- Closes the back of an oval mirror frame and keeps the glass pressed forward.
- Datum: the frame's centre, on its flat back.
- Frame outline: 1,190 x 410 mm, of arcs with radii 155 (ends), 630 and 3,500 mm (sides), edges rounded 2 mm.
- The rebate for the glass starts 36 mm inside that outline.
- Twelve 2 mm pilot holes lie evenly spaced on a line 27 mm inside the outline, the first ones half a spacing from each end; they take 3 mm countersunk screws with 6 mm heads.
- Twelve foam pads, 6 mm thick, lie on the glass and must be squeezed to 4 mm, which is flush with the frame's back.
- Two 10.2 mm holes with metal nuts, centred 180 mm to each side and 6 mm up, must be hidden.
- Seen only from behind. Low cost and mass. 20,000 a year.

This is a plain lid, so one flat sheet does it: 3 mm MDF, routed to an oval and drilled in the same setup.

The rim runs parallel to the frame's, 18 mm inside it, making 1,154 x 374 mm. That hides the edge from the front and still covers the nut holes, whose outer sides are about 20 mm in from the frame's edge. It also puts the screw holes 9 mm from the panel's own rim, enough to keep thin MDF from breaking out.

The holes are 3.2 mm with 90° countersinks for the 6 mm heads. With screws about 215 mm apart, one near each pad, the sheet is held down close to where the foam pushes back. Lying flat on the frame, it sets the pads' squeeze by itself, however hard the screws are driven.

The model, in CadQuery:

```python
"""Back panel. z = 0 is its outer face, 3 mm behind the frame's back; +z points away from the frame."""

import math
import cadquery as cq

FRAME_L = 1190
FRAME_W = 410
END_R, FLANK_R, SIDE_R = 155, 630, 3500
FACE_W = 44
GLASS_LAP = 6
GLASS_ROOM = 2
BACK_T, BACK_RIM = 3, 18
BACK_SCREWS = 12
BACK_SCREW_HEAD = 6
BACK_HOLE = 3.2
REBATE_RIM = FACE_W - GLASS_LAP - GLASS_ROOM


def oval(inset):
    """The frame's outline, drawn in by inset, from the middle of its lower end."""
    end, side = cq.Vector(0, FRAME_L / 2 - END_R), cq.Vector(FRAME_W / 2 - SIDE_R, 0)
    span, arm = end - side, SIDE_R - FLANK_R
    turn = math.acos((span.Length ** 2 + arm ** 2 - (FLANK_R - END_R) ** 2) / (2 * span.Length * arm))
    angle = math.atan2(span.y, span.x) - turn
    flank = side + cq.Vector(math.cos(angle), math.sin(angle)) * arm
    a = flank + (flank - side).normalized() * (FLANK_R - inset)
    b = end + (end - flank).normalized() * (END_R - inset)
    bottom = (0, inset - FRAME_L / 2)
    return (
        cq.Workplane("XY")
        .moveTo(*bottom)
        .radiusArc((b.x, -b.y), inset - END_R)
        .radiusArc((a.x, -a.y), inset - FLANK_R)
        .radiusArc((a.x, a.y), inset - SIDE_R)
        .radiusArc((b.x, b.y), inset - FLANK_R)
        .radiusArc((-b.x, b.y), inset - END_R)
        .radiusArc((-a.x, a.y), inset - FLANK_R)
        .radiusArc((-a.x, -a.y), inset - SIDE_R)
        .radiusArc((-b.x, -b.y), inset - FLANK_R)
        .radiusArc(bottom, inset - END_R)
        .close()
    )


def round_oval(inset, count):
    """Evenly spaced places round the oval."""
    return oval(inset).val().positions([(2 * k + 1) / (2 * count) for k in range(count)])


SCREW_PLACES = [(p.x, p.y) for p in round_oval((BACK_RIM + REBATE_RIM) / 2, BACK_SCREWS)]

result = (
    oval(BACK_RIM)
    .extrude(-BACK_T)
    .pushPoints(SCREW_PLACES)
    .cskHole(BACK_HOLE, BACK_SCREW_HEAD, 90)
)
```
